- Closes the gap between two guard posts in front of a standing driver, keeps hands out of the moving mast, and carries a touch screen.
- Datum: the posts' centre plane, y across from the middle, and height measured along the posts, which lean 12°, from the start of their straight part.
- Posts: 70 × 40 mm tubes centred at y = ±450. The panel lies on their driver's side, 35 mm from the centre plane.
- M4 threads in each post at heights of 130, 195 and 319.
- Above 419 the posts bend toward the driver.
- Screen: 0.7 kg, 190 × 140 mm, centred at y = −150, height 305. Four M4 threads, 100 mm apart across and 75 mm up; its lead leaves from the middle of its back.
- Cover heights from 90 to 490 at least.
- A driver may push with 500 N at the lower edge.
- Make 200 a year.

A flat sheet would do for the screen, but not for the driver's push. Over the 900 mm between screws, 500 N would bow a plain 3 mm sheet by about 37 mm. I fold the lower edge 25 mm toward the driver. With the fold working together with the whole sheet, the bow drops to about 3 mm and the stress is about 190 MPa, under the 235 MPa yield of S235.

The sheet is 940 mm wide, flush with the outer sides of the posts, and runs from 85 to 500 mm. From 413 mm up, its corners are notched back to y = ±427, because the posts bend toward the driver there and would foul it.

The screen is screwed on from behind through four 4.5 mm holes, and a 21 mm hole lets its lead and plug through. Laser cutting and one fold make the whole piece, with no tooling of its own.

CAD program (CadQuery, mm):

```python
"""Panel. Keeps hands out of the mast and carries the screen; drawn upright."""

import math
import cadquery as cq

T3 = 3.04
POST_Y = 450
POST_W = 70
POST_H = 40
KNEE_Z = 1545
BEND_R = 230
LEAN = 12
ROOF_TOP = 2220
ROOF_Z = ROOF_TOP - POST_W / 2
ROOF_Y = POST_Y - POST_H / 2
LEAN_L = (ROOF_Z - KNEE_Z - BEND_R) / math.cos(math.radians(LEAN))
PANEL_FROM = 85
PANEL_TO = 500
SCREEN_Y = -150
SCREEN_UP = 305
SIDES = (-1, 1)
PASS = {3: 3.4, 4: 4.5, 5: 5.5, 6: 6.6, 8: 9, 10: 11, 12: 13.5, 16: 17.5}

FRONT = POST_W / 2
PANEL_SCREWS = [(s * POST_Y, z) for s in SIDES for z in (PANEL_FROM + 45, PANEL_FROM + 110, LEAN_L - 100)]

sheet = (
    cq.Workplane("XZ")
    .polyline([
        (FRONT, PANEL_TO),
        (FRONT, PANEL_FROM),
        (FRONT + 25, PANEL_FROM),
        (FRONT + 25, PANEL_FROM + T3),
        (FRONT + T3, PANEL_FROM + T3),
        (FRONT + T3, PANEL_TO),
    ])
    .close()
    .extrude(POST_Y + POST_H / 2, both=True)
    .edges(cq.selectors.NearestToPointSelector((FRONT + T3, 0, PANEL_FROM + T3)))
    .fillet(4)
    .edges(cq.selectors.NearestToPointSelector((FRONT, 0, PANEL_FROM)))
    .fillet(4 + T3)
)

face = cq.Workplane("YZ", origin=(FRONT, 0, 0))

notches = (
    face.pushPoints([(side * (ROOF_Y + 47), LEAN_L + 94) for side in SIDES])
    .rect(100, 200)
    .extrude(T3)
    .edges("|X")
    .fillet(6)
)
panel_holes = face.pushPoints(PANEL_SCREWS).circle(PASS[4] / 2).extrude(T3)

screen = cq.Workplane("YZ", origin=(FRONT, SCREEN_Y, SCREEN_UP))
screen_holes = screen.rarray(100, 75, 2, 2).circle(PASS[4] / 2).extrude(T3)
cable_hole = screen.circle(21 / 2).extrude(T3)

result = sheet.cut(notches).cut(panel_holes).cut(screen_holes).cut(cable_hole)
```
